- Holds a wire feeder's pressure roller on its lever, and lets an operator change the roller by hand.
- Datum: the face of the boss on the lever, with distances counted outward.
- Lever: M4 thread, 12.4 deep.
- Roller bearing: 4 x 13 x 5, lying on the boss. Its inner ring, about 7 outside, has to be clamped; nothing else may be touched.
- The roller's front face is at 8, and it is 20 in diameter.
- A window's outer face is at 12.5, with an opening 22.5 wide through which roller and knob come out.
- The drive roller, also 20 in diameter, turns beside the pressure roller, 20 from axis to axis. Its front face is at 14.
- Load: 22 N across the axis, 2.5 out from the datum.
- Hands and flux reach it daily. 150 a year.

Axle, clamp and handle can be one turned piece, so there is no loose washer to lose while a roller is changed. Free-cutting 303 stands flux and handling.

From the inside out:

- 9 of M4 thread for the lever.
- A relief groove of 3 diameter, so the thread ends cleanly before the bearing.
- A journal of 3.99, a sliding fit in the bearing.
- A 6.5 collar from 5 to 8.5, which clamps the inner ring and stays off the rest.
- A head of 14 diameter, from 8.5 to 23.5.

The head starts 0.5 beyond the roller and stands 11 out of the window, where fingers can reach it. It passes the 22.5 opening with room to spare, and clears the drive roller by 3.

Fingers with flux on them slip on a smooth head, so the part that stands out of the window, from 12.5 on, has a straight knurl of pitch 0.8, with 14 over the crests. Its 55 grooves are 0.3 deep and run out through the bevel at the end. The crests are left 0.2 wide, so that they don't cut into fingers.

The groove is the weakest section. Even if the clamped ring helped nothing, 22 N x 3.5 mm over 2.65 mm³ is 29 MPa, which is low for this steel.

CAD program (CadQuery, mm):

```python
"""Pinch knob."""

import cadquery as cq

JOURNAL_FREE = 0.01
KNURL_D, KNURL_GROOVES, KNURL_DEPTH = 14, 55, 0.3  # pitch 0.8
KNURL_Z = (12.5, 23.5)  # from the window's face out through the bevel
PINCH_KNOB = [(3.2, -10), (4, -9.6), (4, -1), (3, -1), (3, 0.5), (4 - JOURNAL_FREE, 0.5), (4 - JOURNAL_FREE, 5), (6.5, 5), (6.5, 8.5), (14, 8.5), (14, 22.5), (12, 23.5)]  # it clamps the bearing's inner ring


def spin(outside):
    """Revolves a profile of (diameter, z) about z."""
    points = [(0, outside[0][1]), *[(d / 2, z) for d, z in outside], (0, outside[-1][1])]
    return cq.Workplane("XZ").polyline(points).close().revolve(360, (0, 0, 0), (0, 1, 0))


groove = (
    cq.Workplane("XY")
    .polyline([(-KNURL_DEPTH, 0), (0.05, -KNURL_DEPTH - 0.05), (0.05, KNURL_DEPTH + 0.05)])
    .close()
    .extrude(KNURL_Z[1] - KNURL_Z[0])
    .val()
)
knurl = (
    cq.Workplane("XY", origin=(0, 0, KNURL_Z[0]))
    .polarArray(KNURL_D / 2, 180 / KNURL_GROOVES, 360, KNURL_GROOVES)  # a crest, not a groove, lies on the head's seam
    .eachpoint(lambda loc: groove.moved(loc), useLocalCoordinates=True)
)

result = spin(PINCH_KNOB).cut(knurl)
```
